- Bearing that lets a finger's sensor strip swivel ±20° on a thin base worn on the hand.
- Datum: swivel axis, with z = 0 at the strip's underside, z up.
- Above: a disc, 14 mm diameter, underside at z -0.8. From it a 5.7 mm journal reaches down to z -3.05.
- The journal carries a key of 2 to 4 mm radius and 36° of arc, which must end the swivel. In mid-swivel it points to -x, away from the fingertip.
- A loose washer, 13.4 × 9.4 × 0.5 mm, lies right under the disc.
- A screw head, 8 mm diameter and 0.8 mm high, sits against the journal's lower end. It must retain the strip without clamping it, and must not touch the hand.
- Below: the base has a 13.5 mm hole in a flat seat of 16.5 mm diameter at z -2.3.
- The strip pulls with about 2 N.
- 750 a year.

The strip must turn freely, stop at ±20° and stay on, all within about 3 mm of height.

A flange of 18 mm diameter rests on the base's seat, and a 13.4 mm spigot is glued into its hole. The journal runs in a 6 mm bore. Beside it a slot of 76° (36° of key plus 40° of travel) ends the swivel. The round spigot fits its hole at any angle, so a jig must hold the slot's middle where the key points in mid-swivel until the glue has set. The washer lies in a groove 0.2 mm deep, which centres it and leaves 0.3 mm standing proud, so the disc touches only the washer.

The floor is 1.7 mm thick, from z -1.1 to -2.8. The screw's head comes to rest at z -3.05, which leaves 0.25 mm of end play. It lies in a 10 mm recess, and the spigot's end at z -3.9 is just below it, so the head doesn't stand out toward the hand.

Resin printing gives the fine groove and slot cleanly.

The part in OpenSCAD (millimetres):

```openscad
// Knuckle pad.

$fn = 96;
eps = 0.01;

GAP = 0.2;  // play of printed and moulded pieces
LEAD_IN = 0.3;
SPREAD = 20;
DISC_T = 0.8;
JOURNAL_D = 5.7;
JOURNAL_PLAY = 0.3;
KEY_R = [2, 4];  // the journal's key, which ends the spread
KEY_ARC = 36;
WAFER_HEAD = [8, 0.8];
PAD_D = 18;
PAD_T = 1.2;
PAD_ROUND = 1;
PAD_FLOOR = 1.7;
PAD_CUP = 13.5;
PAD_SPIGOT = 1.6;
PAD_Z = -DISC_T - JOURNAL_PLAY;  // a pad's top, under its strip
THRUST_D = 13.4;
THRUST_BORE = 9.4;
THRUST_T = 0.5;

// A piece of a ring about a pivot, for a stop lug or its groove.
module stop_sector(middle, arc, play, radii) {
    intersection() {
        difference() {
            circle(radii[1] + play);
            circle(radii[0] - play);
        }
        polygon([
            [0, 0],
            for (k = [-2:2])
                let (a = middle + arc * k / 4)
                3 * radii[1] * [cos(a), sin(a)]
        ]);
    }
}

module thrust_washer(play = 0) {
    linear_extrude(THRUST_T)
        difference() {
            circle(THRUST_D / 2 + play);
            circle(THRUST_BORE / 2 - play);
        }
}

// The disc with its rounded rim and the spigot below it, top at z = 0.
module pad_body() {
    r = PAD_D / 2;
    spigot_r = PAD_CUP / 2 - 0.05;
    bottom = -PAD_T - PAD_SPIGOT;
    rotate_extrude()
        polygon([
            [0, bottom],
            [spigot_r - LEAD_IN, bottom],
            [spigot_r, bottom + LEAD_IN],
            [spigot_r, -PAD_T],
            [r, -PAD_T],
            for (i = [0:24])
                let (a = 90 * i / 24)
                [r - PAD_ROUND + PAD_ROUND * cos(a), -PAD_ROUND + PAD_ROUND * sin(a)],
            [0, 0]
        ]);
}

// Bearing of a strip's root, in the root's frame; its spigot sits in the base.
module knuckle_pad() {
    bore_r = (JOURNAL_D + JOURNAL_PLAY) / 2;
    difference() {
        translate([0, 0, PAD_Z]) pad_body();

        // journal bore and its countersink
        translate([0, 0, PAD_Z - PAD_T - PAD_SPIGOT - 1])
            cylinder(r = bore_r, h = PAD_T + PAD_SPIGOT + 2);
        translate([0, 0, PAD_Z - LEAD_IN])
            cylinder(r1 = bore_r, r2 = bore_r + LEAD_IN + eps, h = LEAD_IN + eps);

        // room for the wafer head
        translate([0, 0, PAD_Z - PAD_FLOOR - PAD_SPIGOT])
            cylinder(r = WAFER_HEAD[0] / 2 + 1, h = PAD_SPIGOT);

        // sweep of the journal's key
        translate([0, 0, PAD_Z - PAD_FLOOR - eps])
            linear_extrude(PAD_FLOOR + 2 * eps)
                stop_sector(180, KEY_ARC + 2 * SPREAD, GAP, KEY_R);

        // seat of the thrust washer
        translate([0, 0, -DISC_T - THRUST_T])
            thrust_washer(0.1);
    }
}

knuckle_pad();
```
